The top of our toy drone has a flat deck with large openings. It needs a glossy cover that hides them and tells the pilot which end is the nose.

Datum: centre of the deck's upper face, z up, nose at -y. The deck runs from y -64 to y 55. It is 59 mm wide at y -28 and about 40 mm wide at y 38. Two 1.4 x 4 mm tapping screws come up through the 0.9 mm deck at x 0, y -53 and y 39. Round each is a locating ring with a 3.2 mm bore, standing 1.3 mm high. A 4 mm pad at the centre stands 1.6 mm high.

Stay below the propeller hubs, whose tops are at z 21. The cover carries no load but knocks and handling. 100,000 a year.

Gloss and a stiff thin skin point to ABS, injection moulded at 0.9 mm. The rim follows the deck's outline 0.2 mm inside it, so small errors in either piece do not leave an overhang.

The cover is highest ahead of the middle, about 16.4 mm, and falls away to a low tail. That shape shows the nose. Two creases separate the side panels from a crowned band about 29 mm wide, and they stiffen the skin without ribs that could show through the gloss. A ridge up to 0.6 mm high runs along the band and fades out at both ends.

Two 3 mm bosses come down to the deck inside its locating rings. Each has a tapered pilot that ends 1.4 mm below the spine, which limits sink marks. The screws have about 3 mm of bite, and no head shows from outside.

CAD program (CadQuery, mm):

```python
"""Canopy."""

import math
import cadquery as cq

WALL = 0.9
LEAD_IN = 0.3  # chamfer on the free ends of the bosses
DRAFT = 0.6  # degrees, on the bosses and their pilots
BELLY = 18
SLOPE = 0.35  # share of tuck() that is straight; the rest is curved
HULL_DECK = [(0, -64), (9.5, -63), (17, -60), (23.8, -50.5), (28.2, -39), (29.7, -28), (28.3, -14.5), (24.8, -1), (21.8, 12), (20.6, 25), (20, 38), (18, 48), (10.5, 54), (0, 55)]
CANOPY = [
    (-66, 20, -6, 18, -3.5, 0.5),
    (-61, 19.5, -0.5, 17, 2, 6),
    (-51, 23.6, 1.8, 15.2, 9.2, 11.8),
    (-39, 28, 1.8, 14.5, 12.9, 14.8),
    (-28, 29.5, 1.8, 14.3, 14, 15.8),
    (-14, 28, 1.8, 14.2, 13.7, 15.5),
    (0, 24.4, 1.8, 14, 12.3, 14.2),
    (12, 21.7, 1.8, 14.2, 10.3, 12.6),
    (25, 20.5, 1.8, 15.3, 7.2, 10.4),
    (39, 21, 0.3, 18.8, 3.2, 7.8),
    (48, 22, -1.5, 19.5, 1.3, 5.6),
    (57, 22, -5, 19.5, -2, 1.8),
]
SPINE = [(-56, 6.5, -0.3), (-47, 5.5, 0.35), (-34, 4, 0.6), (-15, 2.4, 0.55), (3, 1.5, 0.35), (18, 1, -0.2)]  # the ridge along the band: y, half width, height
CANOPY_REVEAL = 0.2  # the deck shows so much round the canopy
CANOPY_SCREWS = [-53, 39]  # y
SMALL_BOSS = 3
PILOT_END_D = 1  # far end of a tapered pilot that cores its boss out
TAPER = math.tan(math.radians(DRAFT))


def at(rows, x):
    """The row at x, on curves that pass through the given rows and never overshoot them."""
    steps = [b[0] - a[0] for a, b in zip(rows, rows[1:])]
    rates = [[(v - u) / h for u, v in zip(a, b)] for a, b, h in zip(rows, rows[1:], steps)]
    slopes = [rates[0], *([2 * p * q / (p + q) if p * q > 0 else 0 for p, q in zip(a, b)] for a, b in zip(rates, rates[1:])), rates[-1]]
    k = max([0] + [i for i in range(len(steps)) if rows[i][0] <= x])
    h, t = steps[k], (x - rows[k][0]) / steps[k]
    return [(1 + 2 * t) * (1 - t) ** 2 * a + t * (1 - t) ** 2 * h * p + t * t * (3 - 2 * t) * b + t * t * (t - 1) * h * q
            for a, b, p, q in zip(rows[k], rows[k + 1], slopes[k], slopes[k + 1])]


def stations(rows, first, last, count, column):
    """Places for sections, evenly spaced along one column's curve."""
    xs = [first + (last - first) * k / 200 for k in range(201)]
    ys = [at(rows, x)[column] for x in xs]
    run = [0]
    for k in range(200):
        run.append(run[-1] + math.hypot(xs[k + 1] - xs[k], ys[k + 1] - ys[k]))
    return [at(list(zip(run, xs)), run[-1] * k / (count - 1))[1] for k in range(count)]


def tuck(t):
    """Runs from 0 to 1 with t, slowly at first; half of a side panel's inset follows it."""
    return SLOPE * t + (1 - SLOPE) * t * t


def curve(*points):
    return cq.Edge.makeSpline(list(points), parameters=list(range(len(points))))


def ring(half, z, insets):
    """A closed, symmetric outline through the points of its right half, drawn in by insets."""
    points = [cq.Vector(x, y, z) for x, y in half + [(-x, y) for x, y in half[-2:0:-1]]]
    inward = [cq.Vector(0, 0, 1).cross(points[(k + 1) % len(points)] - points[k - 1]).normalized() for k in range(len(points))]
    points = [p + n * inset for p, n, inset in zip(points, inward, insets + insets[-2:0:-1])]
    return cq.Wire.assembleEdges([cq.Edge.makeSpline(points, periodic=True, parameters=list(range(len(points) + 1)))])


def canopy_point(y, t, panel, wall):
    """A point of the side panel (t from its foot to the crease) or of the band (t from the crease to the spine)."""
    def skin(y, t):
        _, foot_x, foot_z, crease_x, crease_z, spine = at(CANOPY, y)
        if panel:
            return cq.Vector(foot_x - (foot_x - crease_x) * (t + tuck(t)) / 2, y, foot_z + (crease_z - foot_z) * t)
        return cq.Vector(crease_x * (1 - t), y, spine - (spine - crease_z) * (1 - t) * (1 - 0.8 * t))
    p = skin(y, t)
    normal = (skin(y + 0.1, t) - p).cross(skin(y, t + 0.01) - p).normalized()
    across = cq.Vector(normal.x, 0, normal.z)
    return p - across * (wall * math.copysign(1, normal.z) / across.Length ** 2)


def canopy_body(wall=0):
    sections = []
    for y in stations(CANOPY, CANOPY[0][0], CANOPY[-1][0], 28, 5):
        panel, band = (lambda t: canopy_point(y, t, True, wall)), (lambda t: canopy_point(y, t, False, wall))
        up, over = panel(1) - panel(0.99), band(0.01) - band(0)
        crease = panel(1) + up * ((band(0) - panel(1)).cross(over).y / up.cross(over).y)
        right = [cq.Vector(panel(-0.3).x, y, wall - 12), panel(-0.3), panel(0.33), crease, band(0.5), cq.Vector(0, y, band(1).z)]
        left = [cq.Vector(-p.x, y, p.z) for p in right[::-1]]
        sections.append(cq.Wire.assembleEdges([
            cq.Edge.makeLine(*right[:2]),
            curve(*right[1:4]),
            curve(*right[3:]),
            curve(*left[:3]),
            curve(*left[2:5]),
            cq.Edge.makeLine(*left[4:]),
            cq.Edge.makeLine(left[5], right[0]),
        ]))
    plan = cq.Solid.makeLoft([ring(HULL_DECK, z, [CANOPY_REVEAL + wall + z / 20] * len(HULL_DECK)) for z in (-1, 18)])
    return cq.Workplane(obj=cq.Solid.makeLoft(sections)).intersect(cq.Workplane(obj=plan))


def spine_body():
    """The ridge of the canopy, which runs out into the band at both ends."""
    sections = []
    for k in range(12):
        y, half, high = at(SPINE, SPINE[0][0] + (SPINE[-1][0] - SPINE[0][0]) * k / 11)
        crest, foot = at(CANOPY, y)[5], canopy_point(y, 1 - half / at(CANOPY, y)[3], False, 0).z - 0.35
        points = [(half, y, foot), (0, y, crest + high), (-half, y, foot), (0, y, foot - WALL)]
        sections.append(cq.Wire.makePolygon([cq.Vector(*p) for p in points], close=True))
    return cq.Workplane(obj=cq.Solid.makeLoft(sections))


def boss(d, free, root):
    """A drafted post, d across at its free end."""
    height = abs(root - free)
    return cq.Workplane(obj=cq.Solid.makeCone(
        d / 2, d / 2 + height * TAPER, height, cq.Vector(0, 0, free), cq.Vector(0, 0, math.copysign(1, root - free))))


def peg(d, free, root):
    """A boss whose free end, the lower one, has a lead-in."""
    return boss(d, free, root).faces("<Z").edges().chamfer(LEAD_IN)


bosses = cq.Workplane()
for y in CANOPY_SCREWS:
    pilot = boss(PILOT_END_D, at(CANOPY, y)[5] - WALL - 0.5, 0)
    bosses = bosses.union(peg(SMALL_BOSS, 0, BELLY).cut(pilot).translate((0, y, 0)))
bosses = bosses.intersect(canopy_body(WALL / 2))

canopy = (
    canopy_body()
    .union(spine_body())
    .intersect(cq.Workplane().box(80, 140, 30, centered=(True, True, False)))
    .cut(canopy_body(WALL))
    .union(bosses)
)

result = canopy
```
